- Sits round the ball nut of an electric cylinder, keeps it central in the tube, and is what strikes the end stops.
- Datum: the nut's shoulder, upward along the rod.
- Nut: 23 mm body below the shoulder, M20 x 1 nose above it. The body's lowest 6 mm has spanner flats and has to stay bare; the body is 26 mm long.
- Rod: 24.92 mm outside, screwed onto the nose with 15 N m. Its end face comes down 2 mm above the datum.
- Tube bore: 31 mm. Two slit plastic rings, 30.8 outside, 1.5 thick and 6 wide, do the sliding.
- End stops: soft rings, 25.4 inside and 30 outside, one below and one above, each pressing with up to 3 kN.
- Moves 150 mm at up to 250 mm/s, in grease. Make 180 a year.

The gap between nut and rod offers the simplest hold: a 2 mm flange that the rod clamps against the nut's shoulder, with no screws of its own. The carrier is a 6061-T6 turning, 30 mm outside and 26 long.

Below the flange a 23.1 mm seat covers 20 mm of the nut and leaves its flats free for the spanner. Above it a 25 mm socket, 4 deep, centres the rod. Outside, ring grooves and nut seat are turned in one chucking, so the guide rings run true to the nut.

The two grooves are 6.2 wide with a 27.8 mm floor, and start 2.9 and 15.9 mm from the lower end. With 13 mm between their middles, the rings resist tilting. Under the lower one 2.35 mm of wall remains.

A blow from above pushes the flange onto the nut's shoulder: 3,000 / (π × 23.1 × 2) = 21 MPa in shear. Both end faces are flat, to load the stops evenly.

The model, in build123d:

```python
"""Nut carrier. z rises along the rod from the carrier's lower end; the nut's shoulder, the brief's datum, is at z = 20."""

from build123d import *

LEAD_IN, EDGE = 0.5, 0.3
TUBE_D = 36
ROD_D = 25
CARRIER_D, CARRIER_FLANGE, CARRIER_SOCKET = 30, 2, 4
RINGS_AT = (3, 16)  # from the carrier's lower end
RING_D = 30.8
RING_WALL = 1.5
RING_W = 6
NUT_D = 23
NUT_L = 26
NUT_THREAD = 20
NUT_BARE = 6
NUT_SEAT = NUT_L - NUT_BARE
CARRIER_L = NUT_SEAT + CARRIER_FLANGE + CARRIER_SOCKET


def plain(diameter, start, end, chamfer=EDGE):
    return [(diameter, start, chamfer), (diameter, end, chamfer)]


CARRIER_OUT = plain(CARRIER_D, 0, CARRIER_L)
CARRIER_IN = [(NUT_D + 0.1, 0, LEAD_IN), (NUT_D + 0.1, NUT_SEAT), (NUT_THREAD + 0.2, NUT_SEAT), (NUT_THREAD + 0.2, NUT_SEAT + CARRIER_FLANGE), (ROD_D, NUT_SEAT + CARRIER_FLANGE), (ROD_D, CARRIER_L, EDGE)]
CARRIER_GROOVES = [(RING_D - 2 * RING_WALL, z - 0.1, z + RING_W + 0.1) for z in RINGS_AT]


def chamfered(corners):
    """The (radius, z) points of a closed profile, with its chamfers cut."""
    spots = [Vector(corner[0] / 2, corner[1]) for corner in corners]
    points = []
    for k, corner in enumerate(corners):
        size = corner[2] if len(corner) > 2 else 0
        ends = [spots[k] + (spots[(k + way) % len(spots)] - spots[k]).normalized() * size for way in (-1, 1)] if size else [spots[k]]
        points += [(end.X, end.Y) for end in ends]
    return points


def half_section(outside, inside=None):
    """The sketch that a turned piece is revolved from."""
    inside = inside or [(0, outside[0][1]), (0, outside[-1][1])]
    points = chamfered(outside + inside[::-1])
    with BuildSketch(Plane.XZ, mode=Mode.PRIVATE) as section:
        Polygon(*points, align=None)
    return section.sketch


def groove_section(groove, mouth):
    floor, start, end = groove
    return half_section(plain(max(floor, mouth), start, end, 0), plain(min(floor, mouth), start, end, 0))


with BuildPart() as carrier:
    revolve(half_section(CARRIER_OUT, CARRIER_IN), Axis.Z)
    for groove in CARRIER_GROOVES:
        revolve(groove_section(groove, TUBE_D), Axis.Z, mode=Mode.SUBTRACT)

result = carrier.part
```
